Three stepped planet gears in a wheel hub need a fixed frame that passes their reaction to the axle.

Datum: the end of the axle's spacer sleeve; z runs outward.
- Axle 20 diameter. Key 6 wide, from z 1 to 15, standing 2.5 proud.
- A 0.5 shim and a circlip hold the part; the circlip's face is at z 17.3.
- Planet posts: three, at radius 42, with 6 mm shanks. The pinions end at z 10.5, need 0.3 of play and are 20 across.
- Large planet wheels, 56 across, end at z -1.5.
- For assembly, a 3 mm pin must reach each planet at radius 26, in line with its post.
- Turning shell: radius 52 from z 10.5, floor at z 18.
- Load: 269 N across each post, 34 N m in all, both ways. The post's moment at its root is 2.3 N m.
- Runs in grease. 120 a year.

The key decides the material. 34 N m at 10 mm radius is 3.4 kN, and the key's straight flank bears on 8 × 2.5 = 20 mm². That is 170 MPa, which C45 steel takes and aluminium would not take for long.

The part is turned, with a broached keyway. A hub 38 mm across and 16.8 mm long carries the key over its whole length and fills the space between sleeve and shim. It stays clear of the pinions, whose teeth come in to radius 32.

The plate is 98 mm across and 6 mm thick. It starts 0.3 mm beyond the pinions and leaves 1.2 mm to the shell's floor. Each post is a cantilever pressed into that depth; its moment and load together press on the hole's edge with about 93 MPa.

Three 3 mm holes take the timing pins. Three 22 mm windows between the posts save 54 g.

The model, in build123d:

```python
"""Planet carrier. The sleeve's end lies at z = -1.5 here, so each z is the brief's less 1.5."""

from math import cos, radians, sin
from build123d import *

AXLE_R = 10
SLIP = 0.03
MODULE = 1
SUN_TEETH = 30
PLANET_TEETH = 54
PLANETS = 3
PLANET_R = MODULE * (SUN_TEETH + PLANET_TEETH) / 2
PLANET_Z = -10
PLANET_W = 7
PINION_W = 12
TIMING_R = 16
TIMING_HOLE = 3
END_PLAY = 0.3
PLANET_POST_D = 6
SPIDER_HUB_Z, SPIDER_HUB_R, SPIDER_R, SPIDER_T, SPIDER_WINDOW = -1.5, 19, 49, 6, (33, 22)
SPIDER_Z = PLANET_Z + PLANET_W + PINION_W + END_PLAY
SPIDER_BACK = SPIDER_Z + SPIDER_T
KEY = (6, 6, 14)
HUB_KEYWAY = 12.8


def polar(r, angle):
    return r * cos(radians(angle)), r * sin(radians(angle))


def bolt_circle(r, count, first=0):
    return [polar(r, first + 360 * k / count) for k in range(count)]


def chamfered(outline):
    """An outline of (r, z) or (r, z, chamfer), with its chamfers worked out."""
    points = []
    for before, here, after in zip(outline[-1:] + outline, outline, outline[1:] + outline[:1]):
        corner = Vector(here[:2])
        points += [corner + (Vector(p[:2]) - corner).normalized() * here[2] for p in (before, after)] if len(here) > 2 else [corner]
    return [(p.X, p.Y) for p in points]


def half_section(outline):
    """The sketch that a turned piece is revolved from."""
    with BuildSketch(Plane.XZ) as section:
        Polygon(*chamfered(outline), align=None)
    return section.sketch


def circles(plane, places, d):
    with BuildSketch(plane) as sketch:
        with Locations(*places):
            Circle(d / 2)
    return sketch.sketch


def level(z):
    return Plane.XY.offset(z)


SLIDE_R = AXLE_R + SLIP / 2
PLANET_CARRIER_OUTLINE = [(SLIDE_R, SPIDER_HUB_Z, 0.5), (SPIDER_HUB_R, SPIDER_HUB_Z, 0.5), (SPIDER_HUB_R, SPIDER_Z), (SPIDER_R, SPIDER_Z, 0.5), (SPIDER_R, SPIDER_BACK, 0.5), (SLIDE_R, SPIDER_BACK, 0.5)]

with BuildPart() as carrier:
    revolve(half_section(PLANET_CARRIER_OUTLINE), Axis.Z)
    with Locations((0, 0, SPIDER_HUB_Z)):
        Box(KEY[0] + SLIP, HUB_KEYWAY, SPIDER_BACK - SPIDER_HUB_Z, align=(Align.CENTER, Align.MAX, Align.MIN), mode=Mode.SUBTRACT)
    extrude(circles(level(SPIDER_Z), bolt_circle(PLANET_R, PLANETS), PLANET_POST_D), SPIDER_T, mode=Mode.SUBTRACT)
    extrude(circles(level(SPIDER_Z), bolt_circle(PLANET_R - TIMING_R, PLANETS), TIMING_HOLE), SPIDER_T, mode=Mode.SUBTRACT)
    extrude(circles(level(SPIDER_Z), bolt_circle(SPIDER_WINDOW[0], PLANETS, 60), SPIDER_WINDOW[1]), SPIDER_T, mode=Mode.SUBTRACT)

result = carrier.part
```
